The large track wheels of a pool robot turn on fixed stub axles moulded in glass-filled plastic, whose fibres would wear a wheel running straight on them. A part between axle and wheel must take the motion.

From the frame face where the axle begins:
- Axle: 20 mm diameter there, tapering 0.5 degrees per side, 27 mm long.
- Keyway in the axle: 3.2 mm wide, floor 8.7 mm from the axis, from 20.8 mm to the tip.
- Wheel hub: acetal, bore 24.3 mm with the same taper, from 1.8 to 26.7 mm.
- A 29 mm disc, screwed to the axle's tip, keeps wheel and part on.
- The wheel must not rub on the frame.
- Radial load up to 300 N at 31 rpm.
- Pool water and fine grit; no grease.
- 10,000 a year.

All sliding should happen between wheel and bush, none on the glass-filled axle. So the bush is locked to the axle. Acetal runs wet without grease on steel; but the wheel is acetal too, and acetal wears fast on itself. So the bush is moulded in unfilled PBT, which runs well on acetal and hardly swells in water.

The body is 24 mm outside and 20.25 mm inside at the frame end, a wall of about 1.9 mm. Both surfaces taper by 0.5 degrees, matching axle and wheel, so the play stays even along the length and the part leaves its mould. At 300 N over 24 × 25 mm the pressure is 0.5 MPa.

A 29 mm flange, 1.5 mm thick, keeps the wheel off the frame and leaves it 0.6 mm of end play under the disc. The wheel rubs on the disc when it is pushed outward, so the disc's designer is asked to mould that in unfilled PBT too, instead of acetal.

The key in the bore is 3 mm wide and 6 mm long at the outer end. With a friction of 0.3 the wheel drags with 1.1 N m. That is 120 N at the key, and about 24 MPa on the 5 mm² of its side that meet the keyway; PBT yields at about 55 MPa.

CAD program (build123d, mm):

```python
"""Wheel bush, moulded in unfilled PBT, since the wheel that turns on it is acetal.

Z runs outward along the axle from the robot's middle plane; the frame face where the axle begins is at z = 163.
"""

import math
from build123d import *

fine_draft = 0.5
lead_in, slip = 0.5, 0.25
hub_z = (164.8, 190)
axle_d = 20
bush_d = 24
running = 0.3
key_w = 3
frame_z = (151.5, 163)


def tan(degrees):
    return math.tan(math.radians(degrees))


def outline(corners):
    """A flat face through corners (x, y) or (x, y, radius)."""
    points, runs = [Vector(c[0], c[1]) for c in corners], []
    for k, corner in enumerate(corners):
        here = points[k]
        if len(corner) < 3:
            runs.append((here, None, here))
            continue
        back, on = (points[k - 1] - here).normalized(), (points[(k + 1) % len(points)] - here).normalized()
        half = math.radians(back.get_angle(on)) / 2
        leg = corner[2] / math.tan(half)
        runs.append((here + back * leg, here + (back + on).normalized() * (corner[2] / math.sin(half) - corner[2]), here + on * leg))
    edges = []
    for (start, middle, end), following in zip(runs, runs[1:] + runs[:1]):
        if middle is not None:
            edges.append(Edge.make_three_point_arc(start, middle, end))
        if (following[0] - end).length > 1e-6:
            edges.append(Edge.make_line(end, following[0]))
    return Face(Wire(edges))


def oblong(x0, x1, y0, y1, r=0):
    return outline([(x, y, r) if r else (x, y) for x, y in ((x0, y0), (x1, y0), (x1, y1), (x0, y1))])


def prism(face, z0, z1, angle=0):
    """The face at z0, drawn to z1; it narrows on the way by the draft angle."""
    solid = Solid.extrude(face.moved(Pos(0, 0, z0)), (0, 0, z1 - z0))
    if not angle:
        return solid
    walls = [f for f in solid.faces() if abs(f.normal_at().Z) < 0.5]
    return solid.draft(walls, Plane((0, 0, z0), z_dir=(0, 0, z1 - z0)), angle)


def block(x0, x1, y0, y1, z0, z1, angle=0, r=0):
    return prism(oblong(x0, x1, y0, y1, r), z0, z1, angle)


def peg(at, d, z0, z1, angle=fine_draft, lead=0):
    """A round boss or hole, d across at z0, that narrows toward z1, where it may end in a lead-in chamfer."""
    start, length = Plane((at[0], at[1], z0), x_dir=(1, 0, 0), z_dir=(0, 0, z1 - z0)), abs(z1 - z0)
    tip = d / 2 - length * tan(angle)
    if lead:
        return turned([(0, 0), (d / 2, 0), (tip + lead * tan(angle), length - lead), (tip - lead, length), (0, length)]).moved(start.location)
    return Solid.make_cone(d / 2, tip, length, start) if angle else Solid.make_cylinder(d / 2, length, start)


def mouth(at, d, z, way):
    """The lead-in chamfer of a bore that opens at z, upward (1) or downward (-1)."""
    return peg(at, d + 2 * lead_in + 0.4, z + way * 0.2, z - way * (lead_in + 0.3), 45)


def turned(profile):
    """A half section (r, z), revolved about Z."""
    return Solid.revolve(outline(profile).moved(Plane.XZ.location), 360, Axis.Z)


def cut(*solids):
    add(list(solids), mode=Mode.SUBTRACT)


with BuildPart() as bush:
    add([peg((0, 0), bush_d + 5, frame_z[1], hub_z[0] - running, 0), peg((0, 0), bush_d, hub_z[0] - running, hub_z[1], lead=lead_in)])
    cut(peg((0, 0), axle_d + slip, frame_z[1], hub_z[1]), mouth((0, 0), axle_d + slip, frame_z[1], -1))
    add(block(-key_w / 2, key_w / 2, axle_d / 2 - 1.2, axle_d / 2 + 0.5, hub_z[1] - 6, hub_z[1]))

result = bush.part
```
